If a robot's shoulder overruns at full speed, its arm must hit something solid; this part holds the two rubber-like buffers that it meets. Sizes are from the robot's vertical axis and the floor. It stands on a flat side of the iron turntable, 112 mm left of the axis, above a disc whose top is at 292 mm. Both buffers are 50 mm across with M10 studs 12 mm long, and their seats are centred 155 mm left. One is 82 mm ahead and 325 mm up, facing forward and 30° upward. The other is 55 mm behind and 350 mm up, facing straight up. Either may be pressed with 22 kN. A cable gland with a 44 mm hexagon sits on the same side, level with the axis and 345 mm up, and must stay free. 400 a year.

Both seats can lie on one bar, 70 mm deep, 50 high and 182 long, with its front end sawn at 30° for the forward buffer. The stresses are low in so thick a piece, so mild steel does. Sawing leaves little to machine.

A gap 52 mm wide clears the gland, which measures 51 across its corners. A bridge 18 mm high stays below it and ties the two ends together, so all the screws share a blow.

Eight M10 screws go right through, four near each buffer. At 28 kN each they hold 8 × 28 × 0.12 = 27 kN by friction, but only against a push through their middle. The rear buffer pushes 50 mm behind it, and would turn the block about a point 50 mm ahead of the axis and 326 mm up. The screws' distances from that point add up to 488 mm, and the push passes it at 105 mm, so friction holds only 28 × 0.12 × 488 / 105 = 15.6 kN. At 22 kN the block therefore slips, by 1 mm at most, until a rear screw bears on the side of its hole. The other 6.4 kN puts about 110 MPa of shear on that screw's 58 mm², and class 8.8 yields at about 370. So the block stays on, but its screws must be checked for tightness after every such blow. The buffer pushes 43 mm out from the wall, and 22 kN there tips the block about its lower edge. If only the nearest four screws resist, the upper two take about 11 kN each.

CAD program (OpenSCAD, mm):

```openscad
// Stop block of the shoulder, J2. From the robot's axis x runs to the rear and z to the right; y runs up from the floor.

$fn = 96;
eps = 0.01;

PITCH = 1.5;     // M10
CLEARANCE = 11;  // M10

TUB_GLAND = [0, 345];
TUB_GLAND_FACE = -112;
BLOCK_FRONT = -97;
BLOCK_REAR = 85;
BLOCK_LOW = 300;
BLOCK_TOP = 350;
BLOCK_LEAN = 30;
BLOCK_THICK = 70;
BLOCK_GAP = 52;
BLOCK_BRIDGE = 18;

// Stud of the round polyurethane buffers
STUD_D = 10;
STUD_LENGTH = 12;
STUD_DEPTH = STUD_LENGTH + ceil(1.5 * PITCH);
STUD_DRILLED = STUD_DEPTH + 2 * PITCH;

BUFFER_AT = -155;
BUFFER_BACK = 55;
BUFFER_UP = 29;

// Each seat: its centre, and the angle of its outward normal in the xy plane
BUFFER_SEATS = [
    [[BUFFER_BACK, BLOCK_TOP, BUFFER_AT], 90],
    [[BLOCK_FRONT + BUFFER_UP * sin(BLOCK_LEAN),
      BLOCK_LOW + BUFFER_UP * cos(BLOCK_LEAN),
      BUFFER_AT], 180 - BLOCK_LEAN]
];

BLOCK_BOLTS = [for (x = [-56, -36, 38, 72], y = [314, 339]) [x, y]];

function slope(height, angle) = abs(height) * tan(angle);

module profile() {
    difference() {
        polygon([
            [BLOCK_FRONT, BLOCK_LOW],
            [BLOCK_REAR, BLOCK_LOW],
            [BLOCK_REAR, BLOCK_TOP],
            [BLOCK_FRONT + slope(BLOCK_TOP - BLOCK_LOW, BLOCK_LEAN), BLOCK_TOP]
        ]);
        translate([TUB_GLAND[0] - BLOCK_GAP / 2, BLOCK_LOW + BLOCK_BRIDGE])
            square([BLOCK_GAP, BLOCK_TOP - BLOCK_LOW - BLOCK_BRIDGE + eps]);
        for (p = BLOCK_BOLTS)
            translate(p) circle(d = CLEARANCE);
    }
}

// Tapped hole down from z = 0, with its core drilled deeper
module thread() {
    translate([0, 0, -STUD_DEPTH])
        cylinder(d = STUD_D, h = STUD_DEPTH + eps);
    translate([0, 0, -STUD_DRILLED])
        cylinder(d = STUD_D - PITCH, h = STUD_DRILLED);
}

difference() {
    translate([0, 0, TUB_GLAND_FACE - BLOCK_THICK])
        linear_extrude(height = BLOCK_THICK) profile();
    for (seat = BUFFER_SEATS)
        translate(seat[0]) rotate([0, 90, seat[1]]) thread();
}
```
